- Drives the steering gear of a pallet truck from a gear motor.
- Mate: spur gear of module 2, 110 teeth, 20° pressure angle, no profile shift, 22 mm wide, unhardened alloy steel.
- Ratio wanted: between 5 and 6 to 1. The motor's position follows from the pinion, and its mount can be shifted 1 mm each way.
- Motor shaft: 14 mm with a 5 x 5 key. Its seat length and circlip groove are ordered to suit the pinion.
- Torque on the steering gear: 75 N m rated, 220 N m peak. It reverses all day, and people also turn it backwards by hand.
- The pinion goes in from above with the motor, through a 74 mm hole.
- Greased, indoors; 400 a year.

With 20 teeth the ratio is 5.5:1 and the centre distance a round 130 mm. Twenty teeth also need no profile shift, since undercut only starts below about 17. The tip diameter is 44 mm, so it passes the 74 mm hole easily.

The peak of 220 N m on a 110 mm pitch radius puts 2 kN on the teeth. Over the 22 mm of shared width that is about 140 MPa at the root. The pinion turns 5.5 times as often as its mate, so wear decides the material: 16MnCr5, hobbed, case-hardened and ground.

It is 26 mm wide, 4 more than the gear, so the mesh stays fully covered if the heights differ by up to 2 mm either way. The keyway is broached through the 14 mm bore and leaves 8 mm of steel under the tooth roots. The teeth are thinned slightly for backlash; the mount sets the rest.

The model, in CadQuery:

```python
"""Steering pinion."""

import math
import cadquery as cq

sin, cos, tan = (lambda angle, f=f: f(math.radians(angle)) for f in (math.sin, math.cos, math.tan))


def polar(radius, angle):
    return radius * cos(angle), radius * sin(angle)


KEY = (5, 5, 3)  # DIN 6885: width, height, depth in the shaft
LEAD_IN, BACKLASH = 0.5, 0.08
STEER_PINION = (2, 20, 0)  # module, teeth, profile shift
STEER_GEAR_W = 22


def teeth(module, count, shift):
    """An involute gear's outline, with a tooth on +x."""
    pitch = module * count / 2
    base, tip, root = pitch * cos(20), pitch + module * (1 + shift), pitch - module * (1.25 - shift)
    involute = lambda r: math.tan(a := math.acos(min(base / r, 1))) - a
    half = lambda r: math.degrees((math.pi / 2 + 2 * shift * tan(20) - BACKLASH / module) / count + involute(pitch) - involute(r))
    middle = (2 * base + tip) / 3
    line = cq.Workplane("XY").moveTo(*polar(root, -half(base)))
    for k in range(count):
        at = 360 * k / count
        line = (
            line.lineTo(*polar(base, at - half(base)))
            .threePointArc(polar(middle, at - half(middle)), polar(tip, at - half(tip)))
            .threePointArc(polar(tip, at), polar(tip, at + half(tip)))
            .threePointArc(polar(middle, at + half(middle)), polar(base, at + half(base)))
            .lineTo(*polar(root, at + half(base)))
            .threePointArc(polar(root, at + 180 / count), polar(root, at + 360 / count - half(base)))
        )
    return line.close()


bore, width = 14, STEER_GEAR_W + 4
keyway_top = bore / 2 + KEY[1] - KEY[2] + 0.3

gear = teeth(*STEER_PINION).extrude(width)

# Fitting hole, with a lead-in on both faces
fitting_hole = (
    cq.Workplane("XZ")
    .polyline([
        (0, 0),
        (bore / 2 + LEAD_IN, 0),
        (bore / 2, LEAD_IN),
        (bore / 2, width - LEAD_IN),
        (bore / 2 + LEAD_IN, width),
        (0, width),
    ])
    .close()
    .revolve(360, (0, 0, 0), (0, 1, 0))
)

# Hub keyway
keyway = cq.Workplane("XY").box(keyway_top, KEY[0], width, centered=(False, True, False))

result = gear.cut(fitting_hole).cut(keyway)
```
